Between the cover and base of a hydraulic vane motor sits the ring that guides its vanes and is clamped by the screws that carry the grapple's weight. Measured from the base's ground face, the cover's ground face is at 47 mm; both have 269.92 mm spigots, 10 mm long, behind which their 280 mm flanges begin. Inside stands a fixed cam of 69.9 mm crest and 63 mm low radius, 46.97 mm high, followed by six sprung vanes, 11.94 mm thick and 23 mm long; twelve M12 screws pass on a 125 mm radius, every 30 degrees from the first vane, and twelve more on 99 mm, halfway between. Oil at 320 bar must neither leak out nor lift the covers noticeably, and 150 rings are needed a year.

Leakage past the cam's ends decides this part, so its two inner faces, 47 mm apart, are ground and alone set the end play. The outer skirts, bored 270 mm for the spigots, stop 0.2 mm short of each flange so that they never carry the clamping force.

It is 42CrMo4, turned from hollow bar. The bore is 140 mm, which leaves the cam's crest 0.1 mm of play. Six slots, 12 mm wide, run out to 94 mm radius: a vane on the crest still has 1.1 mm behind it, and a vane on the low arc keeps 16 mm in its slot. They are broached in opposite pairs, then ground.

Each face has a milled groove, 4 mm wide and 2.4 mm deep, for a 3 mm O-ring. It follows the bore at 77 mm radius and loops round each slot. A plain circle outside the slots would give the oil about 9,000 mm² more to push on, and would run into the inner screws.

The part in FreeCAD (millimetres):

```python
"""Rotator ring. The base's ground face lies at Z = 35, the cover's at Z = 82."""

import FreeCAD as App
import Part
from FreeCAD import Vector
from math import cos, hypot, radians, sin

M12_CLEAR = 13.5
CORD_DEPTH = 2.4
CORD_GROOVE_W = 4
HOUSING_D = 280
RING_Z = 25
COVER_Z = 92
HOUSING_SCREWS = 12
CLAMP_R = 99
MOUNT_R = 125
SPIGOT_D = 270
SPIGOT_H = 10
SEAM = 0.2  # the ring's skirts stand clear: its two ground faces alone set the motor's end play
FACE_GROOVE_R, LOOP_TIP_R, LOOP_R = 77, 102, 12  # middle of the groove in each of these faces: close to the bore, with a loop round each slot
MOTOR_Z = RING_Z + SPIGOT_H
MOTOR_TOP = COVER_Z - SPIGOT_H
MOTOR_R = 70
VANES = 6
VANE_T = 12
SLOT_R = 94


def polar(r, angle):
    return r * cos(radians(angle)), r * sin(radians(angle))


def half_section(*points):
    """The profile to revolve about Z, from (diameter, z) corners."""
    corners = [Vector(d / 2, 0, z) for d, z in points]
    return Part.Face(Part.makePolygon(corners + corners[:1]))


MOUNT_HOLES = [polar(MOUNT_R, k * 360 / HOUSING_SCREWS) for k in range(HOUSING_SCREWS)]
CLAMP_HOLES = [polar(CLAMP_R, (k + 0.5) * 360 / HOUSING_SCREWS) for k in range(HOUSING_SCREWS)]
RING_ENDS = (RING_Z + SEAM, COVER_Z - SEAM)


def face_groove_plug(z, outward=0):
    """A plug across the face at z, bounded by the middle of the groove for a housing O-ring, or by a line that far outside it."""
    z0 = z - CORD_DEPTH
    disc = Part.makeCylinder(FACE_GROOVE_R + outward, 2 * CORD_DEPTH, Vector(0, 0, z0))
    x = LOOP_TIP_R - LOOP_R
    r = LOOP_R + outward
    outline = Part.Wire([
        Part.LineSegment(Vector(-x, -r, z0), Vector(x, -r, z0)).toShape(),
        Part.Arc(Vector(x, -r, z0), Vector(x + r, 0, z0), Vector(x, r, z0)).toShape(),
        Part.LineSegment(Vector(x, r, z0), Vector(-x, r, z0)).toShape(),
        Part.Arc(Vector(-x, r, z0), Vector(-x - r, 0, z0), Vector(-x, -r, z0)).toShape(),
    ])
    loop = Part.Face(outline).extrude(Vector(0, 0, 2 * CORD_DEPTH))
    loops = [loop.rotated(Vector(0, 0, 0), Vector(0, 0, 1), k * 360 / VANES) for k in range(VANES // 2)]
    plug = disc.multiFuse(loops).removeSplitter()
    corners = [
        e for e in plug.Edges
        if e.BoundBox.ZLength > CORD_DEPTH
        and hypot(e.CenterOfMass.x, e.CenterOfMass.y) < FACE_GROOVE_R + CORD_GROOVE_W
    ]
    return plug.makeFillet(LOOP_R - outward, corners)


bottom, top = RING_ENDS
ring = half_section(
    (2 * MOTOR_R, MOTOR_Z), (SPIGOT_D, MOTOR_Z), (SPIGOT_D, bottom), (HOUSING_D, bottom), (HOUSING_D, top),
    (SPIGOT_D, top), (SPIGOT_D, MOTOR_TOP), (2 * MOTOR_R, MOTOR_TOP),
).revolve(Vector(0, 0, 0), Vector(0, 0, 1), 360)
rims = [
    e for e in ring.Edges
    if isinstance(e.Curve, Part.Circle) and not MOTOR_Z - 1 < e.Curve.Center.z < MOTOR_TOP + 1
]
ring = ring.makeChamfer(1, rims)

# each bar cuts two opposite slots
for k in range(VANES // 2):
    bar = Part.makeBox(2 * SLOT_R, VANE_T, COVER_Z, Vector(-SLOT_R, -VANE_T / 2, 0))
    ring = ring.cut(bar.rotated(Vector(0, 0, 0), Vector(0, 0, 1), k * 360 / VANES))

for z in (MOTOR_Z, MOTOR_TOP):
    track = face_groove_plug(z, CORD_GROOVE_W / 2).cut(face_groove_plug(z, -CORD_GROOVE_W / 2))
    ring = ring.cut(track)

holes = [
    Part.makeCylinder(M12_CLEAR / 2, MOTOR_TOP - MOTOR_Z + 2, Vector(x, y, MOTOR_Z - 1))
    for x, y in MOUNT_HOLES + CLAMP_HOLES
]
ring = ring.cut(holes)

result = ring
Part.show(result)
```
